Design the lower half of a spraying drone's body: 2,500 a year, outdoors, in spray mist and hosed down. Datum: the body's centre at arm height, +y to the tail, z up.

- The cover meets it at z = 0 on an outline 240 x 250 mm, with a 1.4 mm gap for a seal.
- Four arms leave on the diagonals through rubber collars, seat 42 mm, 140 mm out.
- A structural plate's underside is at z = -23.5. Two leg flanges, about 32 x 132 mm, lie at z = -30 below it. Their M4 screws at x = ±92 and ±109, y = ±32 run in 8 mm metal spacers.
- Cable glands M16 at (±15, -90); sockets M10 at (42, -100) and in a wall facing +x near y = 98.
- A lamp, 18 x 26 mm, faces the tail at z = -46.
- Cooling air enters from below at (0, 80) through foam, 56 x 36 x 4 mm.
- A battery slides past at z = -71.5.

The shell carries no leg load.

A closed, splash-proof shape with this many seats calls for injection moulding. PC-ABS is tough enough for knocks. Walls are 2 mm with 2° of draft.

The belly is only 40 mm deep in the middle, but the lamp reaches down to z = -59. A box at the tail, 66 mm deep, gives it an upright wall and leaves 5.5 mm over the battery. The air inlet sits in the floor of that box: nine slots above a recessed bed for the foam, with a second recess so that a grille can lie flush.

Two pockets bring the floor up to z = -30, where the leg flanges lie. Collars inside the shell, over the pockets, surround the metal spacers with clearance, so the landing load goes past the plastic.

Where box and pockets join the belly, each corner is rounded to 1 mm on its hollow side and 3 mm on the other, which keeps the wall even. A slide forms the lamp window. The socket hole in the box's side is drilled afterwards, which saves another slide.

One hole is wrong as drawn: the 2 mm pinhole drilled through the tail wall beside the lamp, at x = 32, z = -56. It serves nothing, and lets hose water and spray mist into the body past the foam. It must go: strike PINHOLE from the drilled holes and leave the wall whole there.

CAD program (CadQuery, mm):

```python
"""Lower shell."""

import math
import cadquery as cq

BOTH = (1, -1)
PILOT = 2.4
SHELL_WALL, SHELL_DRAFT, SHELL_EDGE_R, SEAM = 2, 2, 4, 1.4
SHELL_NOOK_R = SHELL_WALL / 2  # where two walls meet; the other side is rounded with one wall more
BODY_X, BODY_END, BODY_CORNER = 120, 118, 140
HORN_Y = 125
BODY_DIAGONAL = BODY_CORNER * math.sqrt(2)
BODY_PLAN = [(BODY_X, BODY_DIAGONAL - BODY_X), (BODY_DIAGONAL - HORN_Y, HORN_Y), (62, HORN_Y), (55, BODY_END)]
BELLY = [(56, 40), (66, 48), (76, 48), (130, 31)]  # half section: x, depth
BOX_HALF, BOX_FROM, BOX_DEPTH = 50, 50, 66
POCKET_X, POCKET_HALF, POCKET_DEPTH = 83, 68, 30
COLLAR_SEAT = 42
LAMP_W, LAMP_H, LAMP_Z = 18, 26, -46
PINHOLE = cq.Location((32, BODY_END - 1, -20), (1, 0, 0), -90 - SHELL_DRAFT) * cq.Location((0, 36, 0))  # beside the lamp
PINHOLE_D = 2
FILTER_W = 56
FILTER_L = 36
FILTER_BED = 3
FILTER_Y = 80
GRILLE_SCREW_X = 32
GRILLE_W, GRILLE_L, GRILLE_Z = 2 * GRILLE_SCREW_X + 11, FILTER_L + 6, SHELL_WALL - BOX_DEPTH  # it lies flush, clear of the battery's way
LEAD_Y = -90
GLAND_THREAD = 16
BATTERY_LEADS = [(side * 15, LEAD_Y) for side in BOTH]
RADAR_OUTLET = (42, -100)
PANEL_THREAD = 10
PANEL_PLAY = 0.2
PUMP_OUTLET = cq.Location((BOX_HALF + 1, 98, -20), (0, 1, 0), 90 + SHELL_DRAFT) * cq.Location((35.5, 0, 0))  # in the tail box's side
PLATE_T, CORE_HALF = 2, 21.5
SPACER_D, SPACER_LEN = 8, POCKET_DEPTH - CORE_HALF - PLATE_T  # they take the legs' load past the shell
WEB_X, WEB_Y, WEB_PITCH = 100.5, 32, 17
MOUNT_HOLES = [(WEB_X + i * WEB_PITCH / 2, j * WEB_Y) for i in BOTH for j in BOTH]


def across_x(half):
    """An outline that is symmetric about its first axis."""
    return half + [(x, -y) for x, y in reversed(half)]


def across_y(half):
    """An outline that is symmetric about its second axis."""
    return half + [(-x, y) for x, y in reversed(half)]


def four_ways(quarter):
    return across_x(across_y(quarter))


def rounded_rect(width, length, radius):
    return cq.Sketch().rect(width, length).vertices().fillet(radius)


def meeting_edges(body, first, second):
    """The edges of a body along which the surfaces of two others meet."""
    skins = [cq.Compound.makeCompound(part.shells().vals()) for part in (first, second)]

    def on_both(edge):
        middle = cq.Vertex.makeVertex(*edge.positionAt(0.5).toTuple())
        return all(middle.distance(skin) < 0.01 for skin in skins)

    return body.edges().filter(on_both)


def body_plan(inset):
    plan = cq.Wire.makePolygon([cq.Vector(x, y, 0) for x, y in four_ways(BODY_PLAN)], close=True)
    plan = plan.fillet2D(8, plan.Vertices())
    return plan.offset2D(-inset)[0] if inset else plan


def hull(section, inset):
    """Half of the body from z = 0 up, or the room in it."""
    top = body_plan(inset + BOX_DEPTH * math.tan(math.radians(SHELL_DRAFT)))
    sides = cq.Solid.makeLoft([body_plan(inset), top.moved(cq.Location((0, 0, BOX_DEPTH)))], True)
    end_view = cq.Workplane("XZ").polyline(across_y([(section[-1][0], -10), *reversed(section)])).close()
    if inset:
        end_view = end_view.offset2D(-inset, "intersection")
    half = (
        end_view.extrude(HORN_Y + 5, both=True)
        .edges("|Y")
        .edges(cq.selectors.BoxSelector((-BODY_X, -10, 0), (BODY_X, 10, BOX_DEPTH)))
        .fillet(8)
        .intersect(cq.Workplane(obj=sides))
    )
    roof = [e for face in half.faces().vals() if face.normalAt().z > 0.5 for e in face.Edges()]
    rim = [e for e in roof if sum(e.isSame(other) for other in roof) == 1]
    return half.newObject(rim).fillet(SHELL_EDGE_R - inset)


def tail_box(inset):
    return (
        cq.Workplane("XY", origin=(0, (BOX_FROM + BODY_END - 1) / 2, -20))
        .placeSketch(rounded_rect(2 * (BOX_HALF - inset) + 2, BODY_END - 1 - BOX_FROM - 2 * inset, 6 - inset))
        .extrude(20 - BOX_DEPTH + inset, taper=SHELL_DRAFT)
        .faces("<Z")
        .edges()
        .fillet(3 - inset)
    )


def leg_pocket(inset):
    return (
        cq.Workplane("XY", origin=(POCKET_X + 30, 0, inset - POCKET_DEPTH))
        .placeSketch(rounded_rect(60 + 2 * inset, 2 * (POCKET_HALF + inset), 4 + inset))
        .extrude(-30, taper=-SHELL_DRAFT)
        .faces(">Z")
        .edges()
        .fillet(SHELL_NOOK_R + inset)
    )


def belly(inset):
    """The lower half of the body, or the room in it."""
    pocket = leg_pocket(inset)
    pockets = pocket.union(pocket.rotate((0, 0, 0), (0, 0, 1), 180))
    body = hull(BELLY, inset).rotate((0, 0, 0), (1, 0, 0), 180)
    box = tail_box(inset)
    half = meeting_edges(body.union(box), body, box).fillet(SHELL_NOOK_R + inset)
    half = meeting_edges(half.cut(pockets), half, pockets).fillet(SHELL_NOOK_R + SHELL_WALL - inset)
    for z, width, length, corner in ((GRILLE_Z + FILTER_BED, FILTER_W, FILTER_L, 2), (GRILLE_Z, GRILLE_W + 0.4, GRILLE_L + 0.4, 4)):  # beds of filter and grille
        half = half.cut(
            cq.Workplane("XY", origin=(0, FILTER_Y, inset + z))
            .placeSketch(rounded_rect(width + 2 * inset, length + 2 * inset, corner + inset))
            .extrude(-10, taper=-SHELL_DRAFT)
        )
    return half


def arm_ways(diameter):
    way = cq.Workplane("YZ", origin=(-7, 0, 0)).circle(diameter / 2).extrude(14).val()
    return cq.Workplane("XY").polarArray(BODY_CORNER, 45, 360, 4).eachpoint(lambda loc: way.moved(loc))


def air_slots():
    return (
        cq.Workplane("XY", origin=(0, FILTER_Y, -BOX_DEPTH))
        .rarray(6, 1, 9, 1)
        .slot2D(FILTER_L - 6, 3.5, 90)
        .extrude(10)
    )


def lamp_window():
    return (
        cq.Workplane("XZ", origin=(0, BODY_END - 5, LAMP_Z))
        .placeSketch(rounded_rect(LAMP_W, LAMP_H, 2))
        .extrude(-5)
    )


def cones(places, bottom, top, height, base=0):
    """Upright cones that start at a height above their places."""
    cone = cq.Solid.makeCone(bottom, top, height, cq.Vector(0, 0, base))
    return cq.Workplane("XY").pushPoints(places).eachpoint(lambda loc: cone.moved(loc))


drilled = True

mounts = [(side * x, y, -CORE_HALF - PLATE_T) for x, y in MOUNT_HOLES for side in BOTH]
grille = [(side * GRILLE_SCREW_X, FILTER_Y, GRILLE_Z) for side in BOTH]

shell = belly(0).cut(belly(SHELL_WALL)).cut(arm_ways(COLLAR_SEAT)).cut(lamp_window())
shell = shell.cut(cq.Workplane("XY", origin=(0, 0, -SEAM / 2)).rect(3 * BODY_X, 3 * HORN_Y).extrude(10))

# collars round the metal spacers
shell = shell.union(cones(mounts, SPACER_D / 2 + 1.8, SPACER_D / 2 + 1.6, SPACER_LEN - 1, 1 - SPACER_LEN))
shell = shell.cut(cones(mounts, SPACER_D / 2 + 0.1, SPACER_D / 2 + 0.2, SPACER_LEN, -SPACER_LEN))

shell = shell.union(cones(grille, 3.2, 3, 10))
shell = shell.cut(cq.Workplane("XY").pushPoints(grille).circle(PILOT / 2).extrude(8.5))
shell = shell.cut(air_slots())

for places, diameter in ((BATTERY_LEADS, GLAND_THREAD), ([RADAR_OUTLET], PANEL_THREAD)):
    shell = shell.cut(cq.Workplane("XY").pushPoints(places).circle((diameter + PANEL_PLAY) / 2).extrude(-BOX_DEPTH))

if drilled:
    for place, diameter in ((PUMP_OUTLET, PANEL_THREAD + PANEL_PLAY), (PINHOLE, PINHOLE_D)):
        shell = shell.cut(cq.Workplane(cq.Plane(place)).circle(diameter / 2).extrude(1.5 * SHELL_WALL, both=True))

result = shell
```
